A 3 mm steel bumper band runs round a mobile robot, just outside the edge of its steel base plate, and has to be held upright and removable. Design the support that stands on the plate's top and takes one M5 × 8 screw through the band, 30 mm above the plate; the band's inner face is flat or hollow to a radius of 988 mm, and its top edge lies 40 mm above the plate. If the robot pushes against an obstacle, up to 420 N may press inward on a single support. We need 1,200 a year.

The push acts 30 mm above the plate, so the support is a small cantilever with a foot to weld. An angle does both: 5 mm S235, 20 mm wide, laser-cut and bent once with a 5 mm inner radius.

The upright is 40 mm tall and ends level with the band. The foot reaches 28 mm inward, which gives the weld length along both sides. At the foot, 420 N on a 27.5 mm lever makes 11.6 N m. On a 20 × 5 mm section that is 139 MPa, well under the steel's 235.

The M5 thread is cut straight into the upright. The screw has 5 mm left after the band, so it fills the thread and needs no nut behind. At 20 mm wide, a flat face leaves only 0.05 mm of hollow behind the curved band, so the bracket needn't be curved.

CAD program (build123d, mm):

```python
"""Band bracket. The origin is where the band's screw enters; x points up."""

from build123d import *

BASE_Z, BASE_T = 26, 6
BASE_TOP = BASE_Z + BASE_T
TAB_T, TAB_W, TAB_FOOT, TAB_TOP, TAB_SCREW_Z = 5, 20, 28, 72, 62
HIGH = (Align.CENTER, Align.CENTER, Align.MAX)
CUT = Mode.SUBTRACT


def drilled(places, d, depth):
    with Locations(*places):
        Cylinder(d / 2, depth, align=HIGH, mode=CUT)


def bent(path, thickness, radius):
    """The section of a bent sheet whose middle follows the path; radius is the inner one."""
    with BuildSketch() as section:
        with BuildLine():
            FilletPolyline(*path, radius=radius + thickness / 2)
        trace(line_width=thickness)
    return section.sketch


foot = BASE_TOP - TAB_SCREW_Z + TAB_T / 2
with BuildPart() as bracket:
    extrude(Plane.XZ * bent([(TAB_TOP - TAB_SCREW_Z, -TAB_T / 2), (foot, -TAB_T / 2), (foot, -TAB_FOOT)], TAB_T, TAB_T), TAB_W / 2, both=True)
    drilled([(0, 0, 0)], 5, TAB_T)

result = bracket.part
```
